- End stop for the nut that opens a robot's gripper. A screw drives the nut forward between two parallel plates, and this part ends its travel.
- Plates: 5 mm thick, 22.5 mm apart, with their front edges 19 mm ahead of the stopping face. Each has two 5.5 mm holes, 7 mm ahead of that face and 8 mm either side of the screw's axis.
- The nut's front is a hexagon, 19 mm across flats with a 10 mm bore. The screw itself ends 1 mm short of the stopping face.
- Push: 5 kN, with peaks of 6 kN if the motor stalls against it.
- The finger links leave 28 mm free at each side of the axis.
- One per gripper, 40 a year.

A plain block fills the gap between the plates: 22.5 mm high, 30 mm wide and 14 mm long. It needs no hole for the screw, which stops short of it.

The hexagon's corners measure 21.9 mm, so the whole nut lands on the block however it is turned. Its face has about 234 mm², and 6 kN makes 26 MPa, which 7075-T6 takes without denting.

Two M5 threads run through the block from plate to plate, 8 mm either side of the axis. A screw enters each end, four in all. At 6 kN each carries 1.5 kN in shear, about 106 MPa. The same screws tie the plates together near their front edges.

The threads lie midway along the 14 mm length, which leaves 4.5 mm of metal before and behind them. The block stays 5 mm behind the plates' front edges. It is milled from bar, with 2 mm corner radii.

CAD program (build123d, mm):

```python
"""Jaw stop. Between the two plates; the nut meets its face at x = 0, and the screw's axis lies along x."""

import math
from build123d import *

X, Y, Z = Vector(1, 0, 0), Vector(0, 1, 0), Vector(0, 0, 1)
CUT = Mode.SUBTRACT


def grid(xs, ys):
    return [(x, y) for x in xs for y in ys]


def both(*sizes):
    return [sign * size for size in sizes for sign in (-1, 1)]


LINK_GAP = 22.5
JAW_STOP_SCREWS = grid([7], both(8))


def outline(plane, corners):
    """A closed sketch through corners: (x, y) sharp, (x, y, r) rounded, or (x, y, r, "about") for an arc about that centre."""
    if sum(a[0] * b[1] - a[1] * b[0] for a, b in zip(corners, corners[1:] + corners[:1])) < 0:
        corners = corners[::-1]
    rounds = [(Vector(c[0], c[1]), c[2] if len(c) == 4 else 0) for c in corners]
    pairs, normals = list(zip(rounds, rounds[1:] + rounds[:1])), []
    for (a, ra), (b, rb) in pairs:
        way, lean = (b - a).normalized(), (ra - rb) / (b - a).length
        normals.append(way * lean + Vector(way.Y, -way.X) * math.sqrt(1 - lean * lean))
    with BuildSketch(plane) as sketch:
        with BuildLine():
            for k, ((a, ra), (b, rb)) in enumerate(pairs):
                if ra:
                    start, end = (math.degrees(math.atan2(n.Y, n.X)) for n in (normals[k - 1], normals[k]))
                    CenterArc(a, ra, start, (end - start) % 360)
                Line(a + normals[k] * ra, b + normals[k] * rb)
        make_face()
        for corner in corners:
            if len(corner) == 3:
                fillet(sketch.vertices().sort_by_distance(corner[:2])[0], corner[2])
    return sketch.sketch


def oblong(x0, x1, y0, y1, radius=0):
    return [(x, y, radius) if radius else (x, y) for x, y in ((x0, y0), (x1, y0), (x1, y1), (x0, y1))]


def plan(z=0):
    return Plane.XY.offset(z)


def on_z(z, points):
    return [(x, y, z) for x, y in points]


def facing(point, out):
    """The place at point whose z looks along out."""
    out = Vector(out).normalized()
    first = Y if abs(out.X) > 0.9 else X
    return Plane(point, x_dir=first - out * first.dot(out), z_dir=out).location


def pad(plane, corners, thickness, mode=Mode.ADD):
    extrude(outline(plane, corners), amount=thickness, dir=plane.z_dir, mode=mode)


def bore(points, out, diameter, depth):
    with Locations(*[facing(p, out) for p in points]):
        Cylinder(diameter / 2, depth, align=(Align.CENTER, Align.CENTER, Align.MAX), mode=CUT)


with BuildPart() as part:
    pad(plan(-LINK_GAP / 2), oblong(0, 14, -15, 15, 2), LINK_GAP)
    bore(on_z(LINK_GAP / 2, JAW_STOP_SCREWS), Z, 5, LINK_GAP)

result = part.part
```
